In the wrist joints' brake, a disc spring pushes a friction washer against a star that may slip. We need the piece between spring and washer. It must turn with the hub, so that rubbing happens only at the washer.

All are on one axis. The spring is 27.7 mm outside and pushes with 73 N at its outer edge. The friction washer is 17 x 28 mm. The hub's sleeve is 16.9 mm across and has two opposite slots, 3 mm wide, open toward the washer; their floor lies 1.3 mm behind the washer's face. Inside the sleeve is a 15 mm threaded shaft, which must stay untouched. The brake pin's head comes within 17 mm of the axis. The washer drags with up to 0.25 N m, dry. Yearly need: 3,000.

A flat ring is enough, with two tabs inward to the hub's slots. It is laser cut from 0.8 mm spring steel and tumbled, so no edge digs into the washer. That thickness leaves 0.5 mm above the slots' floor for the ring to follow the spring.

The outside is 29 mm. It covers both the spring's edge and the whole washer, and spreads a load that arrives on a thin circle. It still clears the brake pin by 2.5 mm. The bore of 17.2 mm centres it on the sleeve.

The tabs are 2.7 mm wide, 0.3 less than the slots, and end 7.9 mm from the axis, 0.4 clear of the shaft while the ring is centred. Each carries about 250 / (2 × 8.11) = 15.4 N. The slot's walls reach only √(8.45² − 1.5²) = 8.32 mm out, so a tab bears on 0.42 × 0.8 = 0.34 mm², at about 46 MPa.

The tabs can't be much longer. The bore has 0.15 mm of play a side on the sleeve, so with tabs only 0.15 mm clear, a ring that sits hard over would bring one onto the shaft's thread. These still clear it by 0.25 mm. The opposite tab then bears on only 0.27 × 0.8 = 0.22 mm², at about 71 MPa, which is still light for steel.

CAD program (CadQuery, mm):

```python
"""Small pressure ring."""

import cadquery as cq

LINING = (17, 28)  # the friction washer: bore, outside
TAIL_R = 7.5  # the threaded shaft inside the sleeve
PRESSURE_RING = 0.8
CLUTCH_KEY = 3  # width of the hub's slots

bore, outer = LINING
key_y = TAIL_R + 0.4 + bore / 10  # clear of the shaft's thread even with the ring hard over on the sleeve

ring = (
    cq.Workplane("XY")
    .circle(outer / 2 + 0.5)
    .circle(bore / 2 + 0.1)
    .extrude(PRESSURE_RING)
)
keys = (
    cq.Workplane("XY")
    .pushPoints([(0, key_y), (0, -key_y)])
    .rect(CLUTCH_KEY - 0.3, bore / 5)
    .extrude(PRESSURE_RING)
)

result = ring.union(keys)
```
